The power switch and its lamp must be within reach at the front edge of a robot's platform, under an overhanging laptop. Design what holds them. Measure from the platform's underside, its front edge and the midpoint between the two threads.

- Platform: two M3 threads, 15 mm behind the edge and 22 mm each side of the midpoint.
- Switch: 6 mm threaded bush with a 10 mm nut; case behind it 13.2 x 7.9 mm. An 11 mm washer has a locating tab, 1.8 mm wide, 6.4 mm from the bush's axis.
- Lamp: 8 mm threaded barrel, 10 mm head, 10 mm nut behind.
- Room: 29 mm from the midpoint toward a sensor's mount, 35 mm the other way (28 mm from 20 mm behind the edge onward), and 40 mm down; the part's face may be level with the edge.
- It takes a backward knock of 50 N at its lowest edge, and small fingers working the switch.
- Ten are needed a year.

Both items mount through a thin panel, so a small angle in 2 mm 5052-H32 is enough, laser-cut with all its holes and bent once.

Switch and lamp sit side by side between the foot's screws, 16 mm apart, which leaves 5.5 mm between the round washer and the lamp's head. They are 15 mm down, so the nuts stay clear of the bend. The panel ends at 24 mm, just below the washer.

The bush gets a 6.4 mm hole and the lamp 8.4 mm, with play for paint. A 2.4 mm hole beside the switch takes the washer's tab; without it, working the lever could turn the switch and loosen its nut.

The knock is worst at the foot's screws: 50 x 24 / (49.2 x 2² / 6) = 37 MPa, far below yield. The 22 mm foot reaches 7 mm behind the screws to brace the panel.

CAD program (build123d, mm):

```python
"""Switch bracket."""

from build123d import *

CLEAR = {2: 2.4, 3: 3.4, 4: 4.5}
SHEET, BEND_R, SHEET_CORNER = 2, 2, 3
SHEET_PLAY = 0.4  # of a boss or bush in its laser-cut, painted hole
SWITCH_BRACKET = (56, 22, 24)
SWITCH_BRACKET_SCREWS = [(-22, 15), (22, 15)]
SWITCH_X, LAMP_X = 7, -9  # along the bracket, between its screws
LAMP_D = 8
SWITCH_DROP = 15
SWITCH_D = 6
SWITCH_TAB_AT = 6.4
SWITCH_TAB_HOLE = 2.4
SWITCH_FLANGE = [(SWITCH_X, SWITCH_DROP, SWITCH_D + SHEET_PLAY), (SWITCH_X + SWITCH_TAB_AT, SWITCH_DROP, SWITCH_TAB_HOLE), (LAMP_X, SWITCH_DROP, LAMP_D + SHEET_PLAY)]
size = SWITCH_BRACKET
nose = SHEET_CORNER
foot_holes = SWITCH_BRACKET_SCREWS
flange_holes = SWITCH_FLANGE
sheet = SHEET
radius = BEND_R

width, foot, drop = size
with BuildPart() as bracket:
    with BuildSketch(Plane.YZ) as section:
        Polygon((0, 0), (0, -drop), (sheet, -drop), (sheet, -sheet), (foot, -sheet), (foot, 0), align=None)
        fillet(section.vertices().sort_by_distance((sheet, -sheet, 0))[0], radius)
        fillet(section.vertices().sort_by_distance((0, 0, 0))[0], radius + sheet)
    extrude(amount=width / 2, both=True)
    fillet(bracket.edges().filter_by(Axis.Y).group_by(Axis.Z)[0], nose)
    fillet(bracket.edges().filter_by(Axis.Z).group_by(Axis.Y)[-1], SHEET_CORNER)
    with BuildSketch():
        with Locations(*foot_holes):
            Circle(CLEAR[3] / 2)
    extrude(amount=-sheet, mode=Mode.SUBTRACT)
    with BuildSketch(Plane.XZ):
        for x, down, d in flange_holes:
            with Locations((x, -down)):
                Circle(d / 2)
    extrude(amount=-sheet, mode=Mode.SUBTRACT)

result = bracket.part
```
